A robot backs onto its charging dock, where a sprung contact presses on this part and 5 A flows through it.

- Dock contact: 8 mm across, centred on the part within 3 mm in height and 30 mm to either side.
- Mounting: an insulating holder with a face of 95 x 21 mm, of which 3 mm all round must stay free as insulation.
- The holder has two bores of 4.5 mm, 30 mm to each side of the centre, leading to the back, where the lead is connected.
- Nothing may stand proud of the touching face, since the contact wipes across it.
- It is touched several times a day and wiped with damp cloths, and must not tarnish.
- 2,000 a year.

The contact covers 2 x (30 + 4) = 68 mm sideways and 14 mm in height. A strip of 88 x 14 mm takes that in and stays inside the free rim of the holder.

Brass sheet conducts well and can be cut by laser, and nickel plating keeps the face from tarnishing. At 2 mm thick, the section beside a stud still has (14 - 4) x 2 = 20 mm², so 5 A is only 0.25 A/mm². The thickness is there for stiffness and for holding the studs.

Two 4 mm holes, 60 mm apart, take pressed-in studs that end flush with the face. They hold the bar in its holder and carry the current to the back, so no screw head lies in the path of the contact. Corners of 2 mm radius and a turn in the tumbler take off the sharp edges.

The part in build123d (millimetres):

```python
"""Contact bar."""

from build123d import *

CONTACT_W = 88
CONTACT_H = 14
CONTACT_T = 2
CONTACT_STUD_X = 30
SIDES = (-1, 1)


def holes(plane, points, d, depth):
    """Plain holes into the piece being built; tapped ones have their thread's major diameter."""
    with Locations(plane), Locations(*points):
        Hole(d / 2, depth)


def level(z):
    return Plane.XY.offset(z)


with BuildPart() as bar:
    with BuildSketch():
        RectangleRounded(CONTACT_W, CONTACT_H, 2)
    extrude(amount=CONTACT_T)
    holes(level(0), [(side * CONTACT_STUD_X, 0) for side in SIDES], 4, CONTACT_T)

result = bar.part
```
